A sliding jaw carries a bolted top jaw in a lathe chuck; 1,200 are needed a year. Depths are behind the chuck's face, with the jaws open.

- Guideway: 68 wide at depths 19 to 35, mouth 43 wide ahead of it, slot 37 wide behind it to depth 39. The rim is at radius 127. The jaw enters from behind through a 104 bore.
- Room for the hook: a pocket in the body behind the slot, 22 wide, out to radius 101 and back to depth 80; in the drive, back to depth 79.5.
- Cover: its apron reaches 46 from the axis towards each jaw, and back to depth 18.75, just ahead of the ribs. The jaw moves in 4.25.
- Drive: a plunger groove leans outward 12° to the rear. Its inner face is at radius 44.46 at depth 32. It is 10.08 deep and 36 wide, behind lips 22 apart. The lips span depths 34 to 69 and move back 20, which pulls the jaw in.
- Top jaw: serration 1.5 x 60°, crests 2.5 ahead of the face; T-nut with neck 15.96, head 23 x 7.5, shoulders 10.5 deep.
- Load: 44.5 kN inward at the hook, centred down to depth 66; 36 kN outward 20 ahead of the face.
- Grease comes in at the outer end.

Sliding faces under load want a hard case on a tough core, so the jaw is milled from 20MnCr5 flat bar, case hardened and ground.

The neck is 42.96 wide and the ribs 15.96 thick, each with 0.04 of play. The ribs are 65 wide. Bevels of 3.5 at their outer ends bring the corners to radius 50.8 for the 104 entry; square ends would need 52.1. They also bring the jaw's outer end to within 0.2 of the rim's radius.

The hook has wings 34 wide and 10 thick, so each lip holds 6 mm. With the jaw shut, about 260 mm² bears, at 180 MPa. The web is 17.5 wide and its back slants out to radius 92 at the keel. There 44.5 kN x 27 mm on a 17.5 x 46 section gives about 200 MPa before notch effects. Roots are rounded, 2.5 at the ribs and 2 at the web.

Drillings lead grease to both rib faces and both wing faces. The hook's outlets sit 61.5 deep, always under the plunger.

CAD program (FreeCAD, mm):

```python
"""Master jaw."""

import math
import FreeCAD as App
import Part
from FreeCAD import Vector

FIT = 0.04  # running play of ground faces
BODY_L = 100
WAY_W = 43
RIB_FRONT = -19
RIB_BACK = -35
WEDGE_ANGLE = 12
SLOPE = math.tan(math.radians(WEDGE_ANGLE))
HOOK_X, HOOK_ROOT, HOOK_END = 44.5, -32, -79
HOOK_T, WEB_W, HOOK_LEAD = 10, 17.5, 1.5
WEB_TIP, WEB_ROOT, WEB_R = 72, 92, 10  # the web's back, which slants out to the keel
ROOT_R = 2  # fillets at the roots of web and neck
RELIEF_X, RELIEF_R, RELIEF_IN = 78, 5.5, 2.5  # room in the jaw for the plunger's lips
MARK_X, MARK_L, MARK_DEEP = 112.5, 5, 0.3  # a line on the jaw is read against three on the body
JAW_IN, JAW_OUT, JAW_TOP, JAW_BOTTOM = 52.5, 126, 2.5, -38.5
RIB_W, KEEL_W, KEEL_R, END_BEVEL = 65, 34, 1, 3.5
UNDERCUT_R, UNDERCUT_DEEP = 2.5, 1  # round root of each rib, wide enough for the wheel
PITCH, TOOTH_DEEP, TOOTH_ANGLE = 1.5, 1.1, 60
FLANK = math.tan(math.radians(TOOTH_ANGLE / 2))
JAW_TEETH = round((JAW_OUT - JAW_IN) / PITCH)
SLOT_W, TEE_W, TEE_TOP, TEE_FLOOR, TEE_CHAMFER, TEE_R = 16, 24, -10.5, -19, 3, 0.5
TEE_HEAD = [(TEE_W / 2 - TEE_CHAMFER, TEE_FLOOR), (TEE_W / 2, TEE_FLOOR + TEE_CHAMFER), (TEE_W / 2, TEE_TOP)]
NIPPLE_Z, NIPPLE_CBORE, NIPPLE_SEAT = -28.5, 16, 13
NIPPLE_THREAD, NIPPLE_TAP, GREASE_D, GREASE_DEEP = 6, 8, 5, 46
CROSS_X, CROSS_D, STOPPER, STOPPER_TAP = 94, 4.2, (5, 4), 5.2  # plugged grease drilling
OUTLET_Y, OUTLET_D = 27.5, 2.5  # grease outlets on both faces of each rib
FEED_Z, FEED_D, FEED_R, WING_Y = -61.5, 5, 1.5, 14  # grease for both faces of the hook, under the plunger all through the stroke
CHANNEL_R, CHANNEL_DEEP, CHANNEL_IN, CHANNEL_OUT = 2.5, 0.5, 60, 114  # on each rib's front; blind, so that all outlets get their share
SLIT_D, SLIT_W, SLIT_IN, WING_SLIT = 16, 1.5, 88, 4  # sawn channels on each rib's back and each wing
DRILL_POINT = 118
POINT = math.radians(DRILL_POINT / 2)


def both_sides(half):
    """A symmetric outline from its right half."""
    return half + [(-u, *rest) for u, *rest in reversed(half)]


def hook_x(z, across=0):
    """Radius of the wedge's inner face at z, or of a face so far outside it."""
    return HOOK_X + (HOOK_ROOT - z) * SLOPE + across / math.cos(math.radians(WEDGE_ANGLE))


RELIEF_AT = (hook_x(HOOK_ROOT - RELIEF_R, HOOK_T + RELIEF_R - RELIEF_IN), HOOK_ROOT - RELIEF_R)
WING_END = [(hook_x(HOOK_END + k, HOOK_T) + k - HOOK_LEAD, HOOK_END + k) for k in (HOOK_LEAD, -HOOK_T)]  # the line of its lead-in, (x, z)
FEED_MOUTH, FEED_END = Vector(hook_x(FEED_Z), 0, FEED_Z), Vector(JAW_OUT - GREASE_DEEP, 0, NIPPLE_Z)
FEED_WAY = (FEED_END - FEED_MOUTH).normalize()
FEED_START = FEED_MOUTH - FEED_WAY * FEED_D  # where the drill starts for the grease way
FEED_L = (FEED_START - FEED_END).Length
SLIT_OFF = SLIT_D / 2 - CHANNEL_DEEP  # the saw's axis from the face
SLITS = [(OUTLET_Y, [(x, RIB_BACK + FIT / 2 - SLIT_OFF) for x in (SLIT_IN, CHANNEL_OUT)]),  # y, and the ends (x, z) of that axis' path
         (WING_Y, [(hook_x(z, HOOK_T + SLIT_OFF), z) for z in [FEED_Z + SLIT_OFF * SLOPE + k * WING_SLIT / 2 for k in (-1, 1)]])]


def prism(outline, start, end, along_x=False):
    """An outline (x, z) extruded along y, or (y, z) along x. A third item marks a point midway on an arc."""
    points = [Vector(start, u, v) if along_x else Vector(u, start, v) for u, v, *_ in outline]
    edges = []
    for i, point in enumerate(points):
        following = (i + 1) % len(points)
        if len(outline[i]) == 3:
            edges.append(Part.Arc(points[i - 1], point, points[following]).toShape())
        elif len(outline[following]) == 2:
            edges.append(Part.makeLine(point, points[following]))
    way = Vector(end - start, 0, 0) if along_x else Vector(0, end - start, 0)
    return Part.Face(Part.Wire(edges)).extrude(way)


def rounded(solid, r, *centres):
    """The solid with fillets on the edges that have these centres."""
    return solid.makeFillet(r, [e for e in solid.Edges
                                if any(e.CenterOfMass.distanceToPoint(Vector(*c)) < 1e-3 for c in centres)])


def drilled(start, way, d, deep, thread=0, tapped=0):
    """What a drill of d leaves from start on, and a tap after it."""
    hole = Part.makeCylinder(d / 2, deep, start, way)
    hole = hole.fuse(Part.makeCone(d / 2, 0, d / 2 / math.tan(POINT), start + way * deep, way))
    if thread:
        hole = hole.fuse(Part.makeCylinder(thread / 2, tapped, start, way))
    return hole


def serration(teeth):
    """A row of vee grooves about x = 0, their mouths on z = 0."""
    row = []
    for i in range(teeth):
        x = (i - (teeth - 1) / 2) * PITCH
        row.append(prism([(x, -TOOTH_DEEP), (x + TOOTH_DEEP * FLANK, 0), (x - TOOTH_DEEP * FLANK, 0)], -RIB_W, RIB_W))
    return Part.makeCompound(row)


def mark():
    """An engraved line along y, about the origin."""
    return prism([(MARK_DEEP, 0), (0, MARK_DEEP), (-MARK_DEEP, 0), (0, -MARK_DEEP)], -MARK_L, MARK_L)


def channel(length, r):
    """What a ball mill leaves along x, about the origin."""
    end, k = length / 2, r * math.sqrt(0.5)
    path = Part.Wire([
        Part.Arc(Vector(-end - r, 0, 0), Vector(-end - k, k, 0), Vector(-end, r, 0)).toShape(),
        Part.makeLine(Vector(-end, r, 0), Vector(end, r, 0)),
        Part.Arc(Vector(end, r, 0), Vector(end + k, k, 0), Vector(end + r, 0, 0)).toShape(),
        Part.makeLine(Vector(end + r, 0, 0), Vector(-end - r, 0, 0)),
    ])
    return Part.Face(path).revolve(Vector(0, 0, 0), Vector(1, 0, 0), 360)


def slit(y, ends):
    """What the saw leaves when its axis goes from end to end."""
    (ax, az), (bx, bz) = ends
    length = math.hypot(bx - ax, bz - az)
    u, v = (bx - ax) / length * SLIT_D / 2, (bz - az) / length * SLIT_D / 2
    return prism([(ax - v, az + u), (ax - u, az - v, True), (ax + v, az - u),
                  (bx + v, bz - u), (bx + u, bz + v, True), (bx - v, bz + u)], y - SLIT_W / 2, y + SLIT_W / 2)


def lip_room():
    """What is milled out beside the hook's web, for one lip of the plunger."""
    wedge, inside = math.radians(WEDGE_ANGLE), RELIEF_R - RELIEF_IN
    # where the round relief runs out into the wing's back
    z = RELIEF_AT[1] - inside * math.sin(wedge) - math.sqrt(RELIEF_R ** 2 - inside ** 2) * math.cos(wedge)
    room = prism([(RELIEF_AT[0], HOOK_ROOT), (RELIEF_AT[0] - RELIEF_R, RELIEF_AT[1], True), (hook_x(z, HOOK_T), z), *WING_END,
                  (JAW_OUT, WING_END[1][1]), (JAW_OUT, JAW_BOTTOM), (RELIEF_X, JAW_BOTTOM), (RELIEF_X, HOOK_ROOT)],
                 -WEB_W / 2, -WEB_W / 2 - KEEL_W)
    room = rounded(room, RELIEF_R, (RELIEF_X, -WEB_W / 2 - KEEL_W / 2, HOOK_ROOT))
    return room.makeFillet(ROOT_R, [e for e in room.Edges if e.CenterOfMass.y > -WEB_W / 2 - 1e-3])


front, back, neck = RIB_FRONT - FIT / 2, RIB_BACK + FIT / 2, (WAY_W - FIT) / 2
root, beside_web = neck - UNDERCUT_DEEP + UNDERCUT_R, lip_room()
undercut_top = front + UNDERCUT_R + math.sqrt(UNDERCUT_R ** 2 - (root - neck) ** 2)

# neck, ribs and keel
jaw = prism(both_sides([(KEEL_W / 2, JAW_BOTTOM), (KEEL_W / 2, back), (RIB_W / 2, back), (RIB_W / 2, front),
                        (root, front), (root - UNDERCUT_R, front + UNDERCUT_R, True), (neck, undercut_top), (neck, JAW_TOP)]),
            HOOK_X, JAW_OUT, along_x=True)
jaw = rounded(jaw, KEEL_R, *[((HOOK_X + JAW_OUT) / 2, y, back) for y in (KEEL_W / 2, -KEEL_W / 2)])

# room for the plunger and for the cover's apron; the teeth
room = Part.makeBox(RELIEF_X, 2 * RIB_W, -HOOK_END, Vector(0, -RIB_W, HOOK_ROOT + HOOK_END))
jaw = jaw.cut(rounded(room, RELIEF_R, (RELIEF_X, 0, HOOK_ROOT)))
room = Part.makeBox(JAW_IN, 2 * RIB_W, -HOOK_END, Vector(0, -RIB_W, front))
jaw = jaw.cut(rounded(room, ROOT_R, (JAW_IN, 0, front)))
jaw = jaw.cut(serration(JAW_TEETH).translated(Vector((JAW_IN + JAW_OUT) / 2, 0, JAW_TOP)))

hook = prism([(hook_x(HOOK_END + HOOK_LEAD), HOOK_END + HOOK_LEAD), (hook_x(HOOK_END) + HOOK_LEAD, HOOK_END), (WEB_TIP, HOOK_END),
              (WEB_ROOT, JAW_BOTTOM), (JAW_OUT, JAW_BOTTOM), (JAW_OUT, HOOK_ROOT), (HOOK_X, HOOK_ROOT)], -KEEL_W / 2, KEEL_W / 2)
jaw = jaw.fuse(rounded(hook, WEB_R, (WEB_ROOT, 0, JAW_BOTTOM))).removeSplitter()
for room in (beside_web, beside_web.mirror(Vector(0, 0, 0), Vector(0, 1, 0))):
    jaw = jaw.cut(room)  # leaves the web, and a wing on each side
jaw = jaw.removeSplitter()

for side in (1, -1):  # the outer end follows the body's rim
    corners = [(JAW_OUT, KEEL_W / 2), (JAW_OUT, RIB_W / 2), (JAW_OUT - END_BEVEL, RIB_W / 2), (JAW_OUT, KEEL_W / 2)]
    bevel = Part.makePolygon([Vector(x, side * y, -BODY_L) for x, y in corners])
    jaw = jaw.cut(Part.Face(bevel).extrude(Vector(0, 0, 2 * BODY_L)))

# T-slot
slot = prism(both_sides([*TEE_HEAD, (SLOT_W / 2, TEE_TOP), (SLOT_W / 2, JAW_TOP)]), 0, JAW_OUT, along_x=True)
jaw = jaw.cut(rounded(slot, TEE_R, *[(JAW_OUT / 2, y, TEE_TOP) for y in (TEE_W / 2, -TEE_W / 2)]))

jaw = jaw.cut(mark().rotated(Vector(0, 0, 0), Vector(1, 0, 0), 90).translated(Vector(MARK_X, -neck, JAW_TOP)))

# grease goes in here
nipple, inwards = Vector(JAW_OUT, 0, NIPPLE_Z), Vector(-1, 0, 0)
jaw = jaw.cut(Part.makeCylinder(NIPPLE_CBORE / 2, NIPPLE_SEAT, nipple, inwards))
jaw = jaw.cut(drilled(nipple, inwards, GREASE_D, GREASE_DEEP, NIPPLE_THREAD, NIPPLE_SEAT + NIPPLE_TAP))
# on to the hook's inner face, and across it
jaw = jaw.cut(drilled(FEED_START, FEED_WAY, FEED_D, FEED_L))
jaw = jaw.cut(channel(2 * WING_Y, FEED_R).rotated(Vector(0, 0, 0), Vector(0, 0, 1), 90).translated(FEED_MOUTH))

for side in (1, -1):
    # through each wing to the face that grips
    jaw = jaw.cut(Part.makeCylinder(OUTLET_D / 2, RELIEF_X - HOOK_X, Vector(HOOK_X, side * WING_Y, FEED_Z), Vector(1, 0, 0)))
    # across to each rib, and through it
    jaw = jaw.cut(drilled(Vector(CROSS_X, side * RIB_W / 2, NIPPLE_Z), Vector(0, -side, 0), CROSS_D, RIB_W / 2, STOPPER[0], STOPPER_TAP))
    jaw = jaw.cut(Part.makeCylinder(OUTLET_D / 2, front - back, Vector(CROSS_X, side * OUTLET_Y, back)))
    # along the bearing faces
    jaw = jaw.cut(channel(CHANNEL_OUT - CHANNEL_IN, CHANNEL_R).translated(
        Vector((CHANNEL_IN + CHANNEL_OUT) / 2, side * OUTLET_Y, front + CHANNEL_R - CHANNEL_DEEP)))
    for y, ends in SLITS:
        jaw = jaw.cut(slit(side * y, ends))

result = jaw.removeSplitter()
Part.show(result)
```
